A rest on a setting jig takes the force of a clamp. It stands on a bar, 36 mm wide and 20 mm high, that reaches outward from a frame tube (30 mm square, 2 mm wall, steel). Design the part that fixes the bar to the tube. Twenty a year.

- Measure from the tube's outer face, at its top, on the bar's centre line.
- The bar starts at the outer face, runs 39 mm outward, and its underside is 8 mm above the tube's top.
- Its two M6 screws are 16 mm out, 11 mm either side of the centre line. They come from above and reach 11.5 mm below the bar.
- Its two 6 mm dowels are 6 mm out, also 11 mm either side, and stand 8 mm below the bar.
- Load: 1 kN, mostly upward, acting 61 mm out, 26 mm toward the side with 32 mm free, and 68 mm below the tube's top. It bends the seat upward by 43 N m at the tube's face and twists it by 58 N m.
- Free width: 32 mm to one side, 42 mm to the other.

The screws sit outboard of the tube, so the part is a plate that lies on the tube and reaches past it: S355, 69 × 38 × 8 mm, milled, welded to the tube, with its top and holes finished afterwards.

It covers the tube's 30 mm and runs 7 mm past it inboard and 32 mm outboard. The air under the outer part lets all four holes go right through, so the screws may stand out below.

At the tube's face the section is 38 × 8 mm: 43,000 / (38 × 8² / 6) = 106 MPa in bending. The twist adds about 80 MPa of shear. Together that is about 180 MPa, half of what S355 yields at.

The two M6 screws press bar and plate together with 25 kN over roughly 1,030 mm², or 24 MPa, so the seat stays closed under the clamp.

CAD program (OpenSCAD, mm):

```openscad
// Rest pad. x runs outward from its inboard end, 37 mm inboard of the tube's outer face; z = 0 is the tube's top.

$fn = 96;

FRAME_L = 564;
END_Y = FRAME_L / 2;
PITCH = 11;
SCREW = 6;
DOWEL = 6;
OFF_SIZE = 0.02;  // a seat is so much under size for a pressed pin or key, and over it for a slip fit
DOWEL_SEAT = DOWEL - OFF_SIZE;
LEAD_IN = 0.3;
THREAD_MOUTH = 0.5;
REST_PAD_W = 38;
REST_PAD_L = 69;
REST_PAD_T = 8;
REST_PAD_Y = 245;
REST_BAR_ROW = 16;
REST_BAR_DOWELS = 10;
ROW_X = END_Y + REST_BAR_ROW - REST_PAD_Y;
eps = 0.01;

// A round hole down from z = 0, chamfered at its mouth.
module bore(d, edge, depth) {
    rotate_extrude()
        polygon([
            [0, eps],
            [0, -depth - eps],
            [d / 2, -depth - eps],
            [d / 2, -edge],
            [d / 2 + edge + eps, eps]
        ]);
}

difference() {
    translate([0, -REST_PAD_W / 2, 0])
        cube([REST_PAD_L, REST_PAD_W, REST_PAD_T]);

    for (y = [-PITCH, PITCH]) {
        // Tapped for the screws
        translate([ROW_X, y, REST_PAD_T])
            bore(SCREW, THREAD_MOUTH, REST_PAD_T);

        // Reamed for the dowels
        translate([ROW_X - REST_BAR_DOWELS, y, REST_PAD_T])
            bore(DOWEL_SEAT, LEAD_IN, REST_PAD_T);
    }
}
```
